Design the finger lever that works the gripper from the handle of a hand-guided arm. It turns on a small servo that reads its angle.

Origin: servo axis at the case's front face, y outward, z up, x toward the palm. The horn's face is at y = 3: 16 across, pilots for 2 mm screws on a 12 circle, 3 deep at most, centre well 5.1. The case is 20 high and 23 deep behind y = 0; its near end is 9.5 in front of the axis.

A return spring lies round the horn between y = 0.4 and 5.5, 19.5 across. Its leg runs down at x = -9.2 and pushes forward with up to 165 N mm about the axis. It must stay wound while lever and servo are handled as a loose pair.

The lever turns 58° toward the palm, between a ledge over its front, with its underside at z = 0, and the grip behind it. The bay is open from y = -12.5 to 11. One finger pulls about 27 below the axis, at up to 50 N. 200 a year.

The finger should pull in line with the hand, but the horn is on the servo's side. So a side plate 4.75 thick screws to the horn, and a pad 22.5 wide wraps back round the servo's end. The pad's inside clears a 14.4 radius; the case's corner sweeps 13.8. When pulled it still has 1 mm to the case.

A spigot centres the lever, and three screws hold it with their heads sunk in the plate. They carry only the spring and the finger's light pull, because the lever's back beds on the grip under a hard squeeze.

The spring's leg bears on a 3 mm peg, 7 below the axis. A heel hooks under the case with a 0.3 gap and keeps the spring wound until both parts are in the handle.

PLA, printed on its outer face: layers then run along the lever, the way it bends.

CAD program (CadQuery, mm):

```python
"""Trigger."""

import cadquery as cq

LIMITS = {"J1": (-166, 166), "J2": (-101, 101), "J3": (-166, 166), "J4": (-176, -4), "J5": (-166, 166), "J6": (-1, 215), "J7": (-166, 166), "trigger": (0, 58)}
SERVO_W, SERVO_L = 20, 34
SERVO_NEAR = 9.5
SERVO_FAR = SERVO_L - SERVO_NEAR
HORN_D, HORN_H, HORN_PCD = 16, 3, 12
HORN_WELL_D = 5.1
SPIGOT_L, SPIGOT_PLAY = 1.25, 0.2
LEAD_IN = 0.5
SCREW_CLEAR, DRIVER_HOLE = 2.3, 4.4
HORN_GRIP = 3.25  # the lever's 6 mm screws enter the horn by 2.75, and it takes 3 at most
TRIGGER_NEAR, TRIGGER_FAR, TRIGGER_PLATE, TRIGGER_HUB_R, TRIGGER_SWEEP_R = 10.5, -12, 5.75, 9.5, 14.4  # across, from the servo's face
PAD_GAP = 1
HEEL_X, HEEL_DEPTH, HEEL_GAP = (-8.3, -5.8), 2, 0.3  # keeps the spring wound against the servo until both are in the handle
TRIGGER_NOSE = [(-17.3, 0), (-17.3, -3.2)]
TRIGGER_FRONT = [(-15, -8.5), (-14.3, -15), (-15.5, -22.5), (-19.6, -30.3), (-25.3, -36.7)]
TRIGGER_TIP = [(-25.4, -40), (-22.7, -41.6)]
TRIGGER_BACK = [(-14.8, -36.8), (-7.5, -30), (-2.8, -22), (0.2, -14.5), (5.2, -7.9)]
SPRING_WIRE = 1.1
SPRING_R = 9.2
SPRING_PEG_D, SPRING_PEG_DOWN = 3, 7


def across(y):
    """A sketch plane with the link's x and z, at that y. It faces -y."""
    return cq.Workplane("XZ", origin=(0, y, 0))


def box(x, y, z):
    """A block between the given limits."""
    corner, size = [min(v) for v in (x, y, z)], [abs(v[1] - v[0]) for v in (x, y, z)]
    return cq.Workplane("XY").box(*size, centered=False).translate(tuple(corner))


def spigot(y, bore):
    """A pilot that centres a link in a horn's well or in the bore of a servo's back."""
    radius = (bore - SPIGOT_PLAY) / 2
    return across(y).circle(radius).extrude(SPIGOT_L).faces("<Y").edges().chamfer(LEAD_IN)


def trigger_outline(plane):
    return (
        plane.moveTo(*TRIGGER_BACK[-1])
        .lineTo(0, 0)
        .lineTo(*TRIGGER_NOSE[0])
        .lineTo(*TRIGGER_NOSE[1])
        .spline(TRIGGER_FRONT, includeCurrent=True)
        .spline(TRIGGER_TIP, tangents=[(-0.7, -0.7), (1, 0.2)], includeCurrent=True)
        .spline(TRIGGER_BACK, includeCurrent=True)
        .close()
    )


width = TRIGGER_NEAR - TRIGGER_FAR
trigger = trigger_outline(across(TRIGGER_NEAR)).extrude(width)
trigger = trigger.union(across(TRIGGER_NEAR).circle(TRIGGER_HUB_R).extrude(width))

# the finger pad swings round the servo's end and under it
depth = TRIGGER_PLATE - TRIGGER_FAR
sweep = across(TRIGGER_PLATE).circle(TRIGGER_SWEEP_R).extrude(depth)
servo = (
    across(TRIGGER_PLATE)
    .center(SERVO_FAR / 2, 0)
    .rect(SERVO_FAR, SERVO_W + 2 * PAD_GAP)
    .extrude(depth)
    .rotate((0, 0, 0), (0, 1, 0), LIMITS["trigger"][1])
)
trigger = trigger.cut(sweep.union(servo))

trigger = trigger.union(across(TRIGGER_PLATE).circle(HORN_D / 2).extrude(TRIGGER_PLATE - HORN_H))

# the spring's leg bears on this peg
peg = across(TRIGGER_PLATE).center(-SPRING_R - (SPRING_WIRE + SPRING_PEG_D) / 2, -SPRING_PEG_DOWN)
peg_round = peg.circle(SPRING_PEG_D / 2).extrude(TRIGGER_PLATE - 1)
peg_web = (
    across(TRIGGER_PLATE)
    .center(-SPRING_R - SPRING_WIRE / 2 - SPRING_PEG_D, -SPRING_PEG_DOWN)
    .rect(SPRING_PEG_D, SPRING_PEG_D)
    .extrude(TRIGGER_PLATE - 1)
)
trigger = trigger.union(peg_round.union(peg_web))

trigger = trigger.union(box(HEEL_X, (-HEEL_DEPTH, TRIGGER_PLATE), (-TRIGGER_SWEEP_R, -SERVO_W / 2 - HEEL_GAP)))
trigger = trigger.union(spigot(HORN_H, HORN_WELL_D))

# Clearance holes under the seats, and the way for head and driver above them.
seats = across(HORN_H + HORN_GRIP).polarArray(HORN_PCD / 2, -110, -180, 3)
trigger = trigger.cut(seats.circle(SCREW_CLEAR / 2).extrude(HORN_GRIP + 0.1))
seats = across(HORN_H + HORN_GRIP).polarArray(HORN_PCD / 2, -110, -180, 3)
trigger = trigger.cut(seats.circle(DRIVER_HOLE / 2).extrude(-TRIGGER_NEAR))

result = trigger
```
